Please design the knob with which the operator swings a shutter over a hot source. It has to show how the shutter lies. It works in room air, often with gloves, at about 0.5 N m.

Take the knob's underside and the shaft's axis as datum. The shaft is 11.95 mm across and ends 21 mm up, with a 0.8 mm chamfer at 45° round its end. It has a flat 5 mm off its axis, 10 mm long, centred 10 mm up. With the source covered, the flat faces up and the shutter's paddle is level.

A fixed bonnet lies 1.5 mm below. Its stop lug reaches 3 mm above the datum. It is 7.5 mm wide with round ends, on a 20° centreline at 12.5 mm radius, and is centred 90° anticlockwise from the covered flat, seen from outside. The knob must turn 90° anticlockwise from there and meet the lug at both ends. Make 20 a year.

A bar-shaped grip tells the operator at a glance, or by feel, how the paddle lies. I leave one 18 mm wide and 9 mm high across the top of a 38 mm round, level when the paddle is level.

The knob sits outside the vacuum and meets its stop with only 0.5/0.0125 = 40 N, so aluminium is enough, turned, milled to its grip and anodised black.

- The 12 mm bore is 21 mm deep in a height of 27 mm. It runs 3 mm up into the grip and leaves 3 mm of metal on each side there.
- An M8 set screw, 10 mm up, presses on the shaft's flat.
- The stop is an arc groove in the underside, 8 mm wide and 3.6 mm deep, so it clears the lug by 0.25 mm at each side and 0.6 mm above. Its centreline spans 108°, which gives the lug 90° of travel.

CAD program (FreeCAD, mm):

```python
"""Shutter knob."""

import math

import FreeCAD as App
import Part
from FreeCAD import Vector

REAM_SHORT = 0.6
EDGE = 0.3
LEFT = 180
STEM_D = 12
HUB_D = 38
HUB_H = 27
HUB_CHAMFER = 1
HUB_BORE_L = 21
HUB_SCREW = 8
HUB_SCREW_H = 10
STOP_R = 12.5
STOP_W = 7.5
STOP_ARC = 20
STOP_GROOVE = 8
STOP_GROOVE_H = 3.6
VALVE_TURN = 90
STOP_REACH = (STOP_ARC - math.degrees((STOP_GROOVE - STOP_W) / STOP_R)) / 2
STOP_FROM, STOP_TO = LEFT - VALVE_TURN - STOP_REACH, LEFT + STOP_REACH
SHUTTER_GRIP_W, SHUTTER_GRIP_H = 18, 9
ORIGIN = Vector(0, 0, 0)
X_AXIS = Vector(1, 0, 0)
Y_AXIS = Vector(0, 1, 0)
Z_AXIS = Vector(0, 0, 1)


def section(*corners):
    """Half section of a round piece, from its corners as (diameter, z)."""
    points = [Vector(0, -d / 2, z) for d, z in corners]
    return Part.Face(Part.makePolygon(points + points[:1]))


def pilot(d):
    """The drill that goes before a reamer."""
    return round(d - 0.2, 1)


def reamed(d, depth):
    """A blind reamed hole with a flat floor, down from z = 0."""
    half = section((0, 0), (d + 2 * EDGE, 0), (d, -EDGE), (d, REAM_SHORT - depth), (pilot(d), REAM_SHORT - depth), (pilot(d), -depth), (0, -depth))
    return half.revolve(ORIGIN, Z_AXIS, 360)


def polar(r, angle):
    a = math.radians(angle)
    return Vector(r * math.cos(a), r * math.sin(a), 0)


def stop_arc(start, end, width):
    """A round-ended slot along the stop's circle."""
    inner, outer = STOP_R - width / 2, STOP_R + width / 2
    middle = (start + end) / 2
    start_tip = polar(STOP_R, start) + polar(width / 2, start - 90)
    end_tip = polar(STOP_R, end) + polar(width / 2, end + 90)
    arcs = [
        Part.Arc(polar(outer, start), polar(outer, middle), polar(outer, end)),
        Part.Arc(polar(outer, end), end_tip, polar(inner, end)),
        Part.Arc(polar(inner, end), polar(inner, middle), polar(inner, start)),
        Part.Arc(polar(inner, start), start_tip, polar(outer, start)),
    ]
    return Part.Face(Part.Wire([arc.toShape() for arc in arcs]))


def stem_hub():
    """A hub with the stem's seat, its set screw and the stop's groove."""
    half = section((0, 0), (HUB_D, 0), (HUB_D, HUB_H - HUB_CHAMFER), (HUB_D - 2 * HUB_CHAMFER, HUB_H), (0, HUB_H))
    hub = half.revolve(ORIGIN, Z_AXIS, 360)
    hub = hub.cut(reamed(STEM_D, HUB_BORE_L).rotated(ORIGIN, Y_AXIS, 180))
    hub = hub.cut(stop_arc(STOP_FROM, STOP_TO, STOP_GROOVE).extrude(Vector(0, 0, STOP_GROOVE_H)))  # its ends meet the bonnet's lug
    hub = hub.cut(Part.makeCylinder(HUB_SCREW / 2, HUB_D, Vector(0, 0, HUB_SCREW_H), Y_AXIS))  # M8
    return hub


knob = stem_hub()
for y in (SHUTTER_GRIP_W / 2, -SHUTTER_GRIP_W / 2 - HUB_D):
    knob = knob.cut(Part.makeBox(HUB_D, HUB_D, SHUTTER_GRIP_H, Vector(-HUB_D / 2, y, HUB_H - SHUTTER_GRIP_H)))

result = knob.removeSplitter()
Part.show(result)
```
